This coupling joins a servo motor to the long drive shaft of a robot's last axis. Counting from the motor's mounting face, the 12 mm motor shaft has a shoulder at 17 mm and ends at 46.5 mm with an M5 thread; its key is 4 mm wide, stands 1.5 mm proud and spans 21 to 42.5 mm. The drive shaft's muff butts on the coupling at 52 mm, has an internal spline of 17 teeth, module 0.6 and 25°, from 63 to 79 mm, and two M4 set screws at 58.5 mm that must hold it endwise; behind the spline is a 10 mm bore. Everything has to pass through a shaft seal for 22 mm. Peak torque is 13 N m, reversing, at 1,950 rpm, and 1,500 are needed each year.

The fine spline sees reversing torque all its life, so the coupling is 16MnCr5, case-hardened after hobbing, with its bore ground.

The rear half is a 20 mm sleeve that passes the 22 mm seal and fits over the motor's shaft up to 52 mm, where its end face stops the muff. A 4 mm slot runs in from the shoulder end to 44 mm and is open through one wall, so a plain cutter makes it from outside.

The front half carries the spline, 11.4 mm over its tips, from 64 to 80 mm. Behind it lies a neck of 8.6 mm. The hob runs out there, and the two set screws press into it and lock the muff endwise.

A 5.5 mm hole runs through to the motor's thread. The M5 screw's head rests on the front end and reaches into the drive shaft's bore. The neck is the weakest section: 13 N m gives about 125 MPa of shear.

The part in build123d (millimetres):

```python
"""J6 coupling."""

import math
from typing import NamedTuple
from build123d import *

PITCH = {4: 0.7, 5: 0.8, 6: 1, 8: 1.25, 10: 1.5, 12: 1.75, 16: 2, 20: 2.5}
CLEARANCE = {4: 4.5, 5: 5.5, 6: 6.6, 8: 9, 10: 11, 12: 13.5, 16: 17.5}
KEY = {12: (4, 1.5), 22: (6, 2.5), 32: (10, 3)}  # DIN 6885 by shaft: width, height above the shaft
KEY[38] = (5, 2)  # a lighter key than the standard's for this shaft
DRILL_POINT = 140
LEAD_IN = 0.5
O_RING_GROOVE = (2.8, 1.55)
CUT = Mode.SUBTRACT
ORIGIN = (0, 0)


def point(axis, u, v, level):
    """The point u, v across the axis, at a level along it."""
    return Vector({"X": (level, u, v), "Y": (u, level, v), "Z": (u, v, level)}[axis])


def facing(face, level=0, at=ORIGIN):
    """The place whose z looks along a face's name ("-Y"), or along the normal of a slanted plane."""
    if isinstance(face, Plane):
        return face.location * Pos(*at, level)
    axis = face[1]
    return Plane(point(axis, *at, level), point(axis, 1, 0, 0), point(axis, 0, 0, int(face[0] + "1"))).location


def polar(radius, angle, at=ORIGIN):
    return at[0] + radius * math.cos(math.radians(angle)), at[1] + radius * math.sin(math.radians(angle))


def bolt_circle(count, radius, first=0, at=ORIGIN):
    return tuple(polar(radius, first + k * 360 / count, at) for k in range(count))


def rect(u0, u1, v0, v1, radius=0):
    return [(u0, v0, radius), (u1, v0, radius), (u1, v1, radius), (u0, v1, radius)]


def inset(corners, by):
    """An anticlockwise outline, moved inward."""
    moved = []
    for before, here, after in zip([corners[-1], *corners], corners, [*corners[1:], corners[0]]):
        a = (Vector(here[:2]) - Vector(before[:2])).normalized()
        b = (Vector(after[:2]) - Vector(here[:2])).normalized()
        shift = Vector(-a.Y - b.Y, a.X + b.X) * (by / (1 + a.dot(b)))
        radius = [max(r - math.copysign(1, a.cross(b).Z) * by, 3) for r in here[2:] if r]
        moved.append((here[0] + shift.X, here[1] + shift.Y, *radius))
    return moved


def sketch(axis, level, corners):
    """A face through corners (u, v) or (u, v, radius)."""
    spots = [point(axis, *corner[:2], level) for corner in corners]
    bends = []
    for before, here, after, corner in zip([spots[-1], *spots], spots, [*spots[1:], spots[0]], corners):
        radius = corner[2] if len(corner) > 2 else 0
        a, b = (before - here).normalized(), (after - here).normalized()
        half = math.radians(a.get_angle(b)) / 2
        if radius:
            leg, sag = radius / math.tan(half), radius / math.sin(half) - radius
            bends.append([here + a * leg, here + (a + b).normalized() * sag, here + b * leg])
        else:
            bends.append([here])
    edges = []
    for bend, following in zip(bends, [*bends[1:], bends[0]]):
        if len(bend) == 3:
            edges.append(Edge.make_three_point_arc(*bend))
        if (following[0] - bend[-1]).length > 1e-6:
            edges.append(Edge.make_line(bend[-1], following[0]))
    return Face(Wire(edges))


def round_end(solid, axis, level, radius):
    along = point(axis, 0, 0, 1)
    return solid.fillet(radius, [e for e in solid.edges() if abs(e.center().dot(along) - level) < 1e-4]) if radius else solid


def prism(axis, corners, start, end, draft=0, edge=0):
    """An extruded outline, which may narrow by a draft angle and be rounded at its end."""
    first = sketch(axis, start, corners)
    if draft:
        last = sketch(axis, end, inset(corners, abs(end - start) * math.tan(math.radians(draft))))
        return round_end(Solid.make_loft([first.outer_wire(), last.outer_wire()], ruled=True), axis, end, edge)
    return round_end(Solid.extrude(first, point(axis, 0, 0, end - start)), axis, end, edge)


def spun(profile, axis="Z", at=ORIGIN):
    """A revolved profile of (diameter, level) or (diameter, level, radius)."""
    section = sketch("Y", 0, [(d / 2, *rest) for d, *rest in profile])
    return Solid.revolve(section, 360, Axis.Z).moved(facing("+" + axis, 0, at))


def tube(bore, d, start, end):
    return spun([(bore, start), (d, start), (d, end), (bore, end)])


class Holes(NamedTuple):
    """Like holes that enter a face at a level."""

    face: object
    level: float
    spots: tuple
    d: float
    depth: float
    kind: str = "drilled"  # or tapped, reamed, flat (a counterbore or spot face), bored (a seat with a lead-in), gland (for an O-ring), groove (for a snap ring)
    blind: bool = False
    fine: float = 0  # the pitch of a fine thread

    @property
    def pitch(self):
        return self.fine or PITCH.get(self.d, 0)

    @property
    def drill(self):
        return {"tapped": round(self.d - self.pitch + 0.01, 1), "reamed": round(self.d) - (0.2 if self.d < 13 else 0.5)}.get(self.kind, self.d)

    @property
    def drill_depth(self):
        return self.depth + self.blind * (3 * self.pitch if self.kind == "tapped" else 2 * (self.kind == "reamed"))

    def places(self, lift=0):
        return [facing(self.face, self.level, at) * Pos(0, 0, lift) for at in self.spots]

    def cutters(self):
        mouth = [(self.d + 2 * LEAD_IN, 0), (self.d, -LEAD_IN)] if self.kind == "bored" else [(self.d, 0)]
        floor = [(0, -self.depth)]
        if self.blind:
            tip = self.drill / 2 / math.tan(math.radians(DRILL_POINT / 2))
            floor = [(self.drill, -self.depth), (self.drill, -self.drill_depth), (0, -self.drill_depth - tip)]
        cutter = spun(dict.fromkeys([(0, 0), *mouth, (self.d, -self.depth), *floor]))
        if self.kind == "gland":
            cutter = tube(self.d, self.d + 2 * O_RING_GROOVE[0], -self.depth, 0)
        return [cutter.moved(place) for place in self.places()]


def tapped(face, level, spots, d, depth, blind=True):
    return Holes(face, level, tuple(spots), d, depth, "tapped", blind)


class Motor(NamedTuple):
    """Brushless servo motor with brake and absolute encoder; its flange is z = 0, its shaft points up."""

    name: str
    torque: float
    flange: float
    flange_t: float
    body: float
    cap: float
    length: float
    spigot: float
    bolt_r: float
    bolt: int
    shaft: int
    collar: float
    shoulder: float
    shaft_end: float
    end_screw: int
    grams: int
    rpm: int = 5000

    def spots(self, at=ORIGIN):
        return bolt_circle(4, self.bolt_r, 45, at)


SMALL_MOTOR = Motor("Wrist motor", 4, 90, 10, 135, 60, 165, 80, 50, 6, 12, 22, 17, 46.5, 5, 5000)


class Turned(NamedTuple):
    """Outer and inner profile (diameter, z), both with z rising."""

    outside: tuple
    inside: tuple = ()

    def solid(self):
        (_, start), (_, end) = self.outside[0], self.outside[-1]
        inside = list(self.inside) or [(0, start)]
        if inside[-1][1] < end:
            inside.append((0, end))
        return spun([*self.outside, *reversed(inside)])


def stepped(start, *steps, side=1):
    """A profile of steps (diameter, end) with a lead-in on each edge; side is -1 in a bore."""
    profile, sizes = [], [d for d, _ in steps]
    for (d, end), before, after in zip(steps, [None, *sizes], [*sizes[1:], None]):
        opens, closes = (other is None or side * (d - other) > 1.5 for other in (before, after))
        profile += [(d - side * 2 * LEAD_IN, start), (d, start + LEAD_IN)] if opens else [(d, start)]
        profile += [(d, end - LEAD_IN), (d - side * 2 * LEAD_IN, end)] if closes else [(d, end)]
        start = end
    return tuple(profile)


def stepped_bore(start, *steps):
    return stepped(start, *steps, side=-1)


PRESSURE_ANGLE = 20
BACKLASH = 0.06
SPLINE_MODULE, SPLINE_ANGLE, SPLINE_PLAY = 0.6, 25, 0.04
NECK_RAMP = 2


class Spline(NamedTuple):
    """An involute spline, centred on its flanks, behind a neck in which the hob runs out; a tooth of the shaft lies on +x."""

    teeth: int
    neck_length: float

    def across(self, modules):
        return round(SPLINE_MODULE * (self.teeth + modules), 2)

    @property
    def tip(self):
        return self.across(2)

    @property
    def hub_bore(self):
        return self.across(-1.5)

    def neck_profile(self, start):
        neck, back = self.across(-2.5) - 0.1, start - self.neck_length
        return [(neck + 2 * NECK_RAMP, start), (neck, start - NECK_RAMP), (neck, back + NECK_RAMP), (neck + 2 * NECK_RAMP, back)]

    def cutters(self, start, end):
        gap = straight_gap(flank(SPLINE_MODULE, self.teeth, SPLINE_PLAY, SPLINE_ANGLE), start - NECK_RAMP, end)
        return [spun(self.neck_profile(start)), *(gap.rotate(Axis.Z, (k + 0.5) * 360 / self.teeth) for k in range(self.teeth))]

    def hub_outline(self):
        radii = [self.across(modules) / 2 for modules in (-1.7, -0.9, 0, 1.1, 2.3)]
        side = [(r, 180 / self.teeth - math.degrees(gap_angle(r, SPLINE_MODULE, self.teeth, 0, SPLINE_ANGLE))) for r in radii]
        groove = [*((r, -angle) for r, angle in side), *reversed(side)]
        return [polar(r, angle + k * 360 / self.teeth) for k in range(self.teeth) for r, angle in groove]


class Muff(NamedTuple):
    """A hardened sleeve, splined from start to end, that is shrunk onto a drive tube's spigot; z runs in from its funnel."""

    spline: Spline
    start: float
    end: float
    d: float
    length: float
    spigot: float
    spigot_length: float
    holes: tuple = ()

    @property
    def blank(self):
        guide, bore = self.spline.tip + 0.6, self.spline.hub_bore
        funnel = ((guide + 5, 0), (guide, 2.5), (guide, self.start - 1), (bore, self.start))
        return Turned(stepped(0, (self.d, self.length)), (*funnel, *stepped_bore(self.start, (bore, self.end), (self.spigot, self.length))[2:]))


def gap_angle(radius, module, teeth, backlash, pressure_angle):
    """From the middle of a tooth gap to its involute flank."""
    pitch, alpha = module * teeth / 2, math.radians(pressure_angle)
    roll = math.acos(min(pitch * math.cos(alpha) / radius, 1))
    return math.pi / 2 / teeth + backlash / 2 / pitch + math.tan(roll) - roll - math.tan(alpha) + alpha


def flank(module, teeth, backlash=BACKLASH, pressure_angle=PRESSURE_ANGLE):
    """One side of a tooth gap, as (radius, angle from the gap's middle), from the root to past the tip."""
    pitch = module * teeth / 2
    root = pitch - 1.25 * module
    low, high = max(pitch * math.cos(math.radians(pressure_angle)), root + 0.2 * module), pitch + 1.2 * module
    radii = (root, *(low + (high - low) * share for share in (0, 0.12, 0.35, 0.65, 1)))
    return [(radius, gap_angle(radius, module, teeth, backlash, pressure_angle)) for radius in radii]


def tooth_gap(side):
    other = [Vector(p.X, -p.Y, p.Z) for p in side]
    lines = [(side[0], side[1]), (side[-1], other[-1]), (other[1], other[0]), (other[0], side[0])]
    return Wire([Edge.make_spline(side[1:]), Edge.make_spline(other[1:]), *(Edge.make_line(*ends) for ends in lines)])


def straight_gap(side, start, end):
    return Solid.extrude(Face(tooth_gap([Vector(r * math.cos(a), r * math.sin(a), start) for r, a in side])), (0, 0, end - start))


J6_SPLINE = Spline(17, 10)
COUPLING_HUB, COUPLING_SPLINE_AT, COUPLING_END, COUPLING_SLOT = 52, 64, 80, 44
MUFF_SCREWS = tuple(tapped(face, level, [(0, 6.5)], 4, 5, blind=False) for face, level in (("+X", 10), ("-X", -10)))
J6_MUFF = Muff(J6_SPLINE, 11, 27, 20, 56, 16, 25, MUFF_SCREWS)
J6_COUPLING = Turned(stepped(SMALL_MOTOR.shoulder, (J6_MUFF.d, COUPLING_HUB), (J6_SPLINE.tip, COUPLING_END)),
                     (*stepped_bore(SMALL_MOTOR.shoulder, (SMALL_MOTOR.shaft, COUPLING_HUB))[:2], (SMALL_MOTOR.shaft, SMALL_MOTOR.shaft_end + 0.5),
                      (CLEARANCE[5], SMALL_MOTOR.shaft_end + 0.5), (CLEARANCE[5], COUPLING_END)))


def at(frame, *spot):
    return tuple((frame * Pos(*spot)).position)


def way(frame, *toward):
    return tuple(Vector(at(frame, *(toward or (0, 0, 1)))) - frame.position)


def end(copy, by, frame, spot, out, **more):
    return {"on": copy, "by": by, "at": at(frame, *spot), "out": way(frame, *out), **more}


half = KEY[SMALL_MOTOR.shaft][0] / 2
with BuildPart() as coupling:
    add(J6_COUPLING.solid())
    add(J6_SPLINE.cutters(COUPLING_SPLINE_AT, COUPLING_END), mode=CUT)
    add(prism("X", rect(-half, half, 0, COUPLING_SLOT, half), 4, J6_MUFF.d), mode=CUT)

result = coupling.part
```
